An outdoor fibre cable has a stiff rod at its core. Where the cable enters a rack frame, this part grips the rod, so that a pull doesn't reach the fibres.

- Datum: the inner face of the frame's side wall, 1 mm steel.
- The cable, up to 12 mm thick, is strapped along the wall, so its centre lies up to 6 mm away.
- Rod: up to 3 mm, steel or glass fibre, parallel to the wall. Pull: 100 N along it.
- An M4 x 6 pan screw comes through the wall from outside; its tip ends 5 mm from the datum. A toothed washer, 0.5 mm thick and 8 mm across, lies on the wall under the part.
- A bought M4 x 12 pan screw is available to tighten on the rod.
- A steel rod must be earthed to the wall.
- 6,000 a year, two per frame.

Two screws on one axis and a rod across it suggest a round post. It is turned from free-cutting steel 11SMnPb30, 9 mm across and 16 mm long, and nickel plated, so it conducts to the toothed washer.

M4 runs right through. The 4 mm cross hole lies 6 mm from the seat, or 6.5 mm from the wall, about as far out as the core of the thickest cable. The wall's screw stands 0.5 mm into this hole and acts as an anvil. That leaves 3.5 mm at nominal sizes for the rod, which the clamp screw presses from the other end. An M4 x 6 screw may be 0.24 mm longer, which still leaves 3.26 mm. With a 3.5 mm hole, 5.8 mm from the seat, the longest screw would leave only 2.81 mm, and a 3 mm rod wouldn't go in.

Holding 100 N by friction of 0.15 on two faces takes 333 N; M4 at 0.5 N·m gives about 625 N. The wall's screw has 4 mm of thread in the post. Even with no preload it bends by 100 × 7.5 / 3.04 = 247 MPa, below the yield of a class 4.8 screw. Grip on glass fibre is still to be tested.

The part in OpenSCAD (millimetres):

```openscad
// Strength member post. Tapped M4 right through. The cable's strength member
// is clamped in the cross hole, between the tips of the two screws. z = 0 is
// the seat on the toothed washer, 0.5 mm from the wall's inner face.

$fn = 96;

M4 = 4;
KNOB_CHAMFER = 0.4;
POST_D = 9;
POST_L = 16;
ROD_HOLE = 4;  // a 3 mm rod still passes the tip of the longest wall screw
ROD_AT = 6;
eps = 0.01;

module rod_hole() {
    translate([0, 0, ROD_AT])
        rotate([90, 0, 0])
            cylinder(d = ROD_HOLE, h = 2 * POST_D, center = true);
}

module post() {
    r = POST_D / 2;
    c = KNOB_CHAMFER;
    rotate_extrude()
        polygon([
            [0, 0],
            [r - c, 0],
            [r, c],
            [r, POST_L - c],
            [r - c, POST_L],
            [0, POST_L]
        ]);
}

difference() {
    post();
    translate([0, 0, -eps])
        cylinder(d = M4, h = POST_L + 2 * eps);
    rod_hole();
}
```
